The neutral of a four-wire, 30 A switch is never broken. This part joins the incoming neutral wire to the outgoing one. One per switch, 20,000 a year.

Distances run along the part from its middle.
- Two bought box lugs, 8 mm long, centred 17 mm either side. Their windows are 5.5 mm wide and 8 high, shared with wire up to 8 AWG.
- One M4 screw from behind, 6 mm below the middle, holds the part on a moulded base. It needs 4 mm of thread.
- An M5 screw from the front, 6 mm above the middle, bonds the neutral to the enclosure through an 11 mm conical washer. The installer may take it out, and the neutral must then be isolated.
- Continuous current: 30 A.

A straight strap of 3 mm C260 brass does it, with no joint between the two wires.

The middle is 11.4 mm wide and 25 long, to leave metal round the holes. Beside the 5.5 mm bonding hole there is (11.4 - 5.5) x 3 = 17.7 mm². The hole is plain, so the screw only clamps; with it out, nothing ties the strap to the box.

The fixing hole has a collar drawn forward, for 4 mm of M4 thread in 3 mm sheet. The collar is 7 mm across and 12 mm from the bonding screw, so the washer clears it by 3 mm.

A 5 mm tail at each end passes the lug's window. At 15 mm² it is the narrowest section, carrying 2 A/mm². The strap is 42 mm long overall, which ends it level with the lugs' outer sides. It is flat but for the collar, whose hole must be pierced before it is drawn, so one progressive die pierces, draws and blanks it, ready for tapping.

The part in CadQuery (millimetres):

```python
"""Neutral strap. The fourth pole: a tail for a box lug at each end, one fixing screw, and a hole for the bonding screw."""

import cadquery as cq

BRASS_T = 3
TONGUE_W = 11.4
TONGUE_END = 6.5
TAIL_W = 5
BOX_LUG_L = 8
NEUTRAL_TERMINAL = 17
NEUTRAL_SCREW = 6
M4 = 4
M5_CLEAR = 5.5
UP = (True, True, False)


def collar(body, at, d, t, length=None):
    """A hole that is extruded from sheet t thick; a tapped one is one diameter long."""
    wp = cq.Workplane("XY").center(*at)
    body = body.union(wp.circle((d + t) / 2).extrude(length or d))
    return body.cut(wp.circle(d / 2).extrude(length or d))


strap = (
    cq.Workplane("XY")
    .box(TONGUE_W, 2 * (NEUTRAL_SCREW + TONGUE_END), BRASS_T, centered=UP)
    .edges("|Z")
    .fillet(1.5)
    .union(
        cq.Workplane("XY").box(
            TAIL_W, 2 * NEUTRAL_TERMINAL + BOX_LUG_L, BRASS_T, centered=UP
        )
    )
    .cut(
        cq.Workplane("XY")
        .center(0, NEUTRAL_SCREW)
        .circle(M5_CLEAR / 2)
        .extrude(BRASS_T)
    )
)
strap = collar(strap, (0, -NEUTRAL_SCREW), M4, BRASS_T)

result = strap
```
